A servo's second gear is driven low down but must drive high up, and a fixed tower stands in its middle. This is its wheel. Datum: the deck round the tower, z 0, in mm.

- Tower: 5.2 diameter, up to z 3.45, then a 3.2 thrust face at z 3.6.
- Driving pinion: 11 teeth, module 0.3, 25°, shift +0.5, at 8.7 centres, teeth from z 0 to 1.4. Another wheel on its axis has its top at z 0.
- Driven pinion, to be joined to this part: it stands on the thrust face. Its 14 teeth, module 0.3, shift +0.4, are turned down to 4.4 from z 3.6 to 5.4.
- A 13.56 wheel passes overhead at z 5.6, and a 5.8 pinion stands at 8.7 centres from z 1.4 up.
- Torque 0.33 N m at stall; up to about 1,400 rpm; greased.
- Yearly need: 1,500.

The wheel has to reach down past the tower and still meet the pinion on top of it, so it is a cup. The rim's 47 teeth follow from the centres: 2 × 8.7 / 0.3 − 11. They are 1.0 mm wide and run 0.2 mm above the deck.

The cup is 7.4 mm outside and 5.8 mm inside, 0.3 mm clear of the tower all round. It ends at z 5.4, 0.2 mm under the wheel overhead.

In its top 1.8 mm a toothed hole is broached to match the pinion's turned-down teeth, 0.02 mm tight on their tips. The teeth pass the torque, so the press only has to hold the two together. A countersink at the top lets the pinion start straight.

At stall the rim carries 0.33 / 0.00705 = 47 N on a narrow face. Hence case-hardened 16MnCr5, turned and hobbed.

CAD program (CadQuery, mm):

```python
"""Second wheel. Its z = 0 is the rim's underside, 0.2 above the deck; the _Z constants are heights in the servo's case, 14.1 more than the brief's."""

import math
import cadquery as cq

FINE_BREAK = 0.1
BACKLASH = 0.008


class Gear:
    def __init__(self, module, teeth, shift, addendum, backlash=BACKLASH):
        self.module, self.teeth, self.shift = module, teeth, shift
        self.addendum, self.backlash = addendum, backlash


SECOND_WHEEL = Gear(0.3, 47, -0.5, 1)
SECOND_PINION = Gear(0.3, 14, 0.4, 0.85)
PRESSURE_ANGLE, GEAR_ROOM = 25, 0.2


def tip_d(gear):
    return gear.module * (gear.teeth + 2 * gear.addendum + 2 * gear.shift)


def root_d(gear):
    return gear.module * (gear.teeth - 2.5 + 2 * gear.shift)


class Stub:
    def __init__(self, d, pilot, length):
        self.d, self.pilot, self.length = d, pilot, length


FIRST_STUB = Stub(3.6, 3, 0.9)
SECOND_STUB = Stub(4.4, 3.8, 1.8)
PRESS = 0.02
FIRST_Z = 13.2
SECOND_FACE = 1
WHEEL_FACE = 4
SECOND_Z = FIRST_Z + FIRST_STUB.length + GEAR_ROOM
WHEEL_Z = SECOND_Z + SECOND_FACE + GEAR_ROOM
THIRD_WHEEL_Z = WHEEL_Z + WHEEL_FACE + GEAR_ROOM
SECOND_PINION_Z = THIRD_WHEEL_Z - GEAR_ROOM - SECOND_STUB.length
CUP_D = 7.4
CUP_BORE = 5.8


def polar(r, degrees):
    return r * math.cos(math.radians(degrees)), r * math.sin(math.radians(degrees))


def flank(gear, radii, backlash):
    """Points of an involute flank, as radius and half the tooth's angle there."""
    angle = math.radians(PRESSURE_ANGLE)
    pitch_r = gear.module * gear.teeth / 2
    base_r = pitch_r * math.cos(angle)
    half = (gear.module * (math.pi / 2 + 2 * gear.shift * math.tan(angle)) - backlash) / 2 / pitch_r + math.tan(angle) - angle
    rolls = [math.acos(min(base_r / r, 1)) for r in radii]
    return [(r, math.degrees(half - math.tan(a) + a)) for r, a in zip(radii, rolls)]


def teeth_plan(gear):
    """A spur gear with one tooth on +X."""
    root, tip, step = root_d(gear) / 2, tip_d(gear) / 2, 360 / gear.teeth
    start = max(root, gear.module * gear.teeth / 2 * math.cos(math.radians(PRESSURE_ANGLE)))
    side = flank(gear, [start, (start + tip) / 2, tip], gear.backlash)
    (_, foot), (middle, waist), (_, crest) = side
    plan = cq.Workplane("XY").moveTo(*polar(root, -foot))
    for k in range(gear.teeth):
        turn = k * step
        if start > root:
            plan = plan.lineTo(*polar(start, turn - foot))
        plan = (
            plan.threePointArc(polar(middle, turn - waist), polar(tip, turn - crest))
            .threePointArc(polar(tip, turn), polar(tip, turn + crest))
            .threePointArc(polar(middle, turn + waist), polar(start, turn + foot))
        )
        if start > root:
            plan = plan.lineTo(*polar(root, turn + foot))
        plan = plan.threePointArc(polar(root, turn + step / 2), polar(root, turn + step - foot))
    return plan.close()


def socket_outline(pinion, stub):
    """The broached hole of a wheel: the pinion's stub teeth, tight on their tips."""
    inner, outer, step = stub.pilot / 2, (stub.d - PRESS) / 2, 360 / pinion.teeth
    side = flank(pinion, [inner, (inner + outer) / 2, outer], backlash=0)
    tooth = [(r, -a) for r, a in side] + [(outer, 0)] + side[::-1] + [(inner, step / 2)]
    return [polar(r, k * step + a) for k in range(pinion.teeth) for r, a in tooth]


def lead_in(d, z, size):
    """The chamfer at the mouth of a hole that opens upward at z."""
    return cq.Workplane(obj=cq.Solid.makeCone(d / 2, d / 2 + size, size, pnt=cq.Vector(0, 0, z - size)))


gear = SECOND_WHEEL
face = SECOND_FACE
on = SECOND_PINION
stub = SECOND_STUB
cup = SECOND_PINION_Z - SECOND_Z
top = cup + stub.length

socket = cq.Workplane("XY", origin=(0, 0, cup)).polyline(socket_outline(on, stub)).close().extrude(stub.length)

result = (
    teeth_plan(gear)
    .extrude(face)
    .union(cq.Workplane("XY", origin=(0, 0, face)).circle(CUP_D / 2).extrude(top - face))
    .cut(cq.Workplane("XY").circle(CUP_BORE / 2).extrude(cup))
    .cut(socket)
    .cut(lead_in(stub.pilot - FINE_BREAK, top, (stub.d - stub.pilot) / 2 + FINE_BREAK))
)
```
